- Hold the safety sensor that tells a granulator whether its discharge barrel is fitted. Without the barrel, a hand could reach the blades.
- Datum: the barrel's horizontal axis and the front face of the steel pad it plugs into. The pad's side stands 42 mm from the axis, is flat up to 50 mm above it, and reaches 19.7 mm back from the face.
- Sensor: M12 × 1, threaded over 36 mm, 25 g. It lies across the barrel, 40 mm above its axis and 19 mm in front of the pad's face, with one thin nut 17 mm across flats.
- It looks at a magnet on the barrel whose face is 11 mm from the axis. The gap should be 4 mm and adjustable; the sensor switches on at 6 mm and off at 12 mm.
- Wash water and food powder.
- Quantity: 30 a year.

A 25 g sensor loads this part very little. What matters is that the sensor stays where it was set, so a flat plate of 316L welded to the pad's side is enough. It is laser cut, then drilled and tapped.

- **Thickness:** 4.76 mm, which gives the M12 × 1 thread nearly five turns. The sensor screws straight into the tab and one nut locks it. Each turn moves it 1 mm, fine enough to set a 4 mm gap.
- **Length:** 41 mm. Of this, 11 mm lie against the pad for the weld, 19 mm reach out to the sensor's axis, and 11 mm lie beyond it.
- **Width:** 20 mm, just over the nut's 19.6 mm across corners, so the nut seats fully. Beside the thread 4 mm of metal remain.

The two free corners are rounded 6 mm.

The model, in build123d:

```python
"""Switch tab. Stands on the discharge pad and holds the safety switch that senses the barrel

The origin is on the sensor's axis, in the face that lies against the pad's side.
x points out along the barrel, y up, and z sideways, away from the barrel.
SOCKET_FLOOR and SWITCH_AT are measured along the barrel from the axis of the mixing bowl; the pad's front face lies at 156.
"""

from build123d import *

PLATE_5 = 4.76
SOCKET_FLOOR = 145
SWITCH_AT = 175
UP = (0, 0, 1)
ON_BASE = (Align.CENTER, Align.CENTER, Align.MIN)


def outline(points, plane=Plane.XZ):
    """A closed outline; a third number rounds that corner."""
    with BuildSketch() as sketch:
        Polygon(*[p[:2] for p in points], align=None)
        for p in points:
            if len(p) > 2:
                fillet(sketch.vertices().sort_by_distance((p[0], p[1], 0))[0], p[2])
    return plane * sketch.sketch


def boss(d, length, *places, way=UP, mode=Mode.ADD):
    with Locations(*[Plane(origin=p, z_dir=way).location for p in places or [(0, 0, 0)]]):
        Cylinder(d / 2, length, align=ON_BASE, mode=mode)


def drill(d, depth, *places, way=UP):
    boss(d, depth, *places, way=way, mode=Mode.SUBTRACT)


foot = SOCKET_FLOOR - SWITCH_AT
with BuildPart() as part:
    extrude(outline([(foot, -10), (11, -10, 6), (11, 10, 6), (foot, 10)], Plane.XY), PLATE_5)
    drill(12, PLATE_5)  # M12 x 1

result = part.part
```
